Each finger of a prosthetic hand is closed by a motor, screw and nut in the palm. One part houses this drive and carries the finger. 480 a year.

Datum: knuckle pin; Y to the fingertip, Z to the palm side.

- Knuckle pin 3 mm, in a finger root with a 7.3 mm gap. The finger turns 90° from straight toward the palm. When straight, its root rests on a sloping stop from Y 3.7, Z 2 to Y 10.5, Z -3.
- Coupling link, 2.28 mm thick, on a 2.5 mm pin at (7,-5.5), running forward.
- Gear motor: 10 mm across, front face at Y -41.5, entered from behind, removable.
- Thrust bearing: 10 mm across, pressing forward at Y -33.5.
- Nut: 6.92 mm across, 12 mm long, reaching 4 mm behind its pin. The pin is at Z 7 and travels from Y -14 to -29, on a 3 mm lug.
- Drive link: from the nut's pin forward to the finger, 8 mm wide at the nut, with its underside at Z 4.6.
- Frame: floor at Z -7, seat 12.2 mm wide; a 7.2 mm slot forward of Y -17.2; M2.5 screws from below at Y -22.8 and -31.
- Loads: 560 N screw thrust; 32 N across the finger toward the back of the hand (-Z), 76 mm from the pin.

Screw thrust and the pull on the finger are equal and opposite. Putting bearing seat and knuckle in one piece closes that 560 N loop inside it, and the frame sees only outside loads.

The block is milled from 7075-T6. A stepped bore from behind keeps everything on one axis: 10.02 mm for gearhead and bearing, then 7 mm as the nut's guide. The step between them takes the thrust at about 16 MPa. A 3.1 mm slit along the top lets the nut's lug travel, and lets one cross screw clamp the gearhead over 10 mm.

At 12 mm wide, about 1 mm of wall is left beside the motor. The floor under the guide is 3.5 mm thick and takes the M2.5 threads. The 32 N load puts about 100 N on the rear screw.

In front, a 7 mm horn carries both pins. Its 2.5 mm slot takes the link, and its keel drops into the frame's slot. The horn's sloping top stops the finger when straight.

The model, in OpenSCAD:

```openscad
// Knuckle block.

$fn = 96;
eps = 0.01;

PRESS = -0.02;
PIVOT_D = 3;
COUPLING_PIN_D = 2.5;
LEAD_IN = 0.3;
MILL_R = 1.7;
CLEAR_2 = 2.2;
MOTOR_D = 10;
BEARING_W = 4;
SHIM_T = 0.5;
FLANGE_L = 3.5;
FINGER_FLANGE_Y = SHIM_T;
FINGER_SHOULDER = FINGER_FLANGE_Y + FLANGE_L + BEARING_W;
NUT_D = 7;
HOUSING_W = 12;
SEAT_D = MOTOR_D + 0.02;
CLAMP_L = 10;
SLIT_W = 3.1;
HOUSING_FLOOR = -7;
GUIDE_TOP = 4.5;
SEAT_TOP = 5.8;
EAR_TOP = 9.8;
CLAMP_SCREW = [3.4, -4.5, 6.8];
CLAMP_HEAD = 4.1;
FINGER_MOTOR_Y = -41.5;
BLOCK_FRONT = -11;
BLOCK_SCREWS = [-22.8, -31];
HORN_PIN = [7, -5.5];
HORN_W = 7;
HORN_BOSS = 3.8;
HORN_NOSE = [10.5, -3];
HORN_ROUND = 2;
KEEL_Y = -16;
KEEL_Z = -15.5;
THROAT_Z = -5.2;
HORN_SLOT_Y = 2.2;
LINK_SLOT = 2.5;
ARC_STEPS = 24;

function unit(v) = v / norm(v);
function xy(c) = [c[0], c[1]];

// Points of an arc of radius r that rounds corner c between its neighbours p and n.
function arc(p, c, n, r) =
    let (u = unit(p - c), v = unit(n - c),
         half = acos(u * v) / 2,
         m = c + unit(u + v) * r / sin(half),
         start = c + u * r / tan(half) - m,
         a = atan2(start[1], start[0]),
         turn = sign(cross(c - p, n - c)) * (180 - 2 * half))
    [for (i = [0:ARC_STEPS]) m + r * [cos(a + turn * i / ARC_STEPS), sin(a + turn * i / ARC_STEPS)]];

// A face through corners [x, y] or [x, y, radius].
module outline(corners) {
    n = len(corners);
    polygon([for (i = [0:n - 1])
        let (c = corners[i])
        each len(c) == 3
            ? arc(xy(corners[(i + n - 1) % n]), xy(c), xy(corners[(i + 1) % n]), c[2])
            : [c]]);
}

// Extrudes a side profile (y, z) to a width about x = 0.
module across(width) {
    rotate([90, 0, 90]) linear_extrude(height = width, center = true) children();
}

// A round hole up from the origin, with a lead-in of 45 degrees.
module hole(d, depth, lead = 0) {
    translate([0, 0, -eps]) cylinder(d = d, h = depth + eps);
    if (lead > 0)
        translate([0, 0, -eps]) cylinder(r1 = d / 2 + lead + eps, r2 = d / 2, h = lead + eps);
}

// A pin's hole along X through (y, z), with its lead-in on the horn's +X face.
module cross_hole(d, at) {
    translate([HORN_W / 2, at[0], at[1]]) rotate([0, -90, 0]) hole(d, HORN_W + 1, LEAD_IN);
}

// Side view of the clamp, bearing seat and nut guide, from the gearhead's face.
module housing_profile(shoulder, front) {
    outline([
        [-CLAMP_L, HOUSING_FLOOR], [front, HOUSING_FLOOR], [front, GUIDE_TOP],
        [shoulder + 1.5, GUIDE_TOP, 2], [shoulder + 0.2, SEAT_TOP],
        [0.5, SEAT_TOP, 2], [-1, EAR_TOP, 2], [-CLAMP_L, EAR_TOP, 2]
    ]);
}

// The stepped bore for gearhead, bearing and nut, the slit, and the clamp screw's hole.
module actuator_seat(shoulder, guide) {
    translate([0, -CLAMP_L, 0]) rotate([-90, 0, 0]) {
        hole(SEAT_D, CLAMP_L + shoulder, LEAD_IN);
        hole(NUT_D, CLAMP_L + guide);
    }
    linear_extrude(height = EAR_TOP + 1) hull()
        for (y = [-CLAMP_L - 2, guide - SLIT_W / 2])
            translate([0, y]) circle(d = SLIT_W);
    translate(CLAMP_SCREW) {
        rotate([0, 90, 0]) cylinder(d = CLAMP_HEAD, h = HOUSING_W);
        rotate([0, -90, 0]) hole(CLEAR_2, CLAMP_SCREW[0]);
        rotate([0, -90, 0]) hole(2, HOUSING_W);
    }
}

HORN_CREST_A = atan2(HORN_NOSE[1], HORN_NOSE[0]) + acos(HORN_BOSS / norm(HORN_NOSE));
HORN_CREST = HORN_BOSS * [cos(HORN_CREST_A), sin(HORN_CREST_A)];
HORN_BACK = [[KEEL_Y - 5, KEEL_Z], [0, KEEL_Z, 16], [HORN_NOSE[0], -9.5, 6],
             [HORN_NOSE[0], 10], [KEEL_Y - 5, 10]];

// Throat, boss and crest of the horn; it runs out past the keel and the nose.
module horn_profile() {
    beyond = 2 * HORN_NOSE - HORN_CREST;
    difference() {
        union() {
            outline([
                [BLOCK_FRONT, THROAT_Z, MILL_R], [BLOCK_FRONT, 0], [KEEL_Y, 0],
                [KEEL_Y, KEEL_Z - 1], [beyond[0], KEEL_Z - 1], beyond,
                HORN_CREST, [-HORN_BOSS, 0], [-HORN_BOSS, THROAT_Z, MILL_R]
            ]);
            circle(r = HORN_BOSS);
        }
        // relief, so that the block seats on the frame's floor
        translate([KEEL_Y, HOUSING_FLOOR - MILL_R]) circle(r = MILL_R);
    }
}

// The horn's width, with both edges rounded along the keel and up to the nose.
module horn_back() {
    hull() for (a = [0:5:90])
        across(HORN_W - 2 * HORN_ROUND * (1 - sin(a)))
            offset(delta = -HORN_ROUND * (1 - cos(a))) outline(HORN_BACK);
}

difference() {
    union() {
        intersection() {
            across(HORN_W + 2) horn_profile();
            horn_back();
        }
        across(HOUSING_W) translate([FINGER_MOTOR_Y, 0])
            housing_profile(FINGER_SHOULDER, BLOCK_FRONT - FINGER_MOTOR_Y);
    }
    translate([0, FINGER_MOTOR_Y, 0])
        actuator_seat(FINGER_SHOULDER, BLOCK_FRONT - FINGER_MOTOR_Y + 3);
    translate([-LINK_SLOT / 2, HORN_SLOT_Y, -20]) cube([LINK_SLOT, 20 - HORN_SLOT_Y, 40]);
    cross_hole(PIVOT_D + PRESS, [0, 0]);
    cross_hole(COUPLING_PIN_D + PRESS, HORN_PIN);
    for (y = BLOCK_SCREWS)
        translate([0, y, HOUSING_FLOOR]) hole(2.5, -HOUSING_FLOOR);
}
```
